Wires run through a steel tube on the axis of each wrist joint and twist by 175° each way, for years. The tube's ends would chafe them, so each mouth gets a bush.

The tube is Ø12 outside and 10.5 inside; the bore is raw and may vary a little. The wires form a loose bundle of about Ø2.4. They leave one mouth straight, to a tie on the axis, and the other at an angle, to a tie beside it. Leave them at least 7 mm of bore.

At the first of these ends a bearing and an encoder ring, both with 12 mm bores, are slid over the tube after the bush is in, so nothing may stand out beyond the tube's outside. At the other end the tube stands on the lip of an aluminium flange, 1 mm thick and also 10.5 in bore, and the bush goes in through that lip. The bush carries no load but must not fall out. 300 a year, indoors, up to warm-motor temperature.

PA6 is smooth, tough and kind to wire insulation, and a piece this small is quickly turned from rod.

The shank is 10.25 mm in diameter and 5 mm long. That leaves 0.25 mm for the raw bore's variation, which adhesive fills. A collar 1 mm high stops the bush at the mouth and covers the tube's edge, or the lip's at the flange, where 4 mm of the shank still reach into the tube. It measures 11.6 mm, so bearing and encoder ring still pass over it.

The bore is 8 mm, more than three times the bundle, and leaves a wall of 1.1 mm. Where the wires come out, the bore opens in two steps of slope to 10.6 mm at the face, so they bend over a flare and not a corner. The inner end has a 0.6 mm chamfer, because the wires touch there too when they shift.

The model, in CadQuery:

```python
"""Small cable bush."""

import cadquery as cq

BUSH = (1.5, 5, 1)
BUSH_PLAY = 0.25
TUBE = (12, 0.75)


def cable_bush(tube):
    """One is bonded into each mouth of the hollow shaft; its play allows for the tube's raw bore."""
    (wall, length, collar), r, rim = BUSH, (tube[0] - BUSH_PLAY) / 2 - tube[1], tube[0] / 2 - 0.2
    bore = round(r - wall)
    corners = [(bore, -length), (r, -length), (r, 0), (rim, 0), (rim, collar), (bore + 1.3, collar), (bore + 0.4, collar - 0.4), (bore, collar - 1.3)]
    return (
        cq.Workplane("XZ")
        .polyline(corners)
        .close()
        .revolve(360, (0, 0, 0), (0, 1, 0))
        .faces("<Z")
        .edges(cq.selectors.RadiusNthSelector(0))
        .chamfer(0.6)
        .faces("<Z")
        .edges(cq.selectors.RadiusNthSelector(-1))
        .chamfer(0.3)
    )


result = cable_bush(TUBE)
```
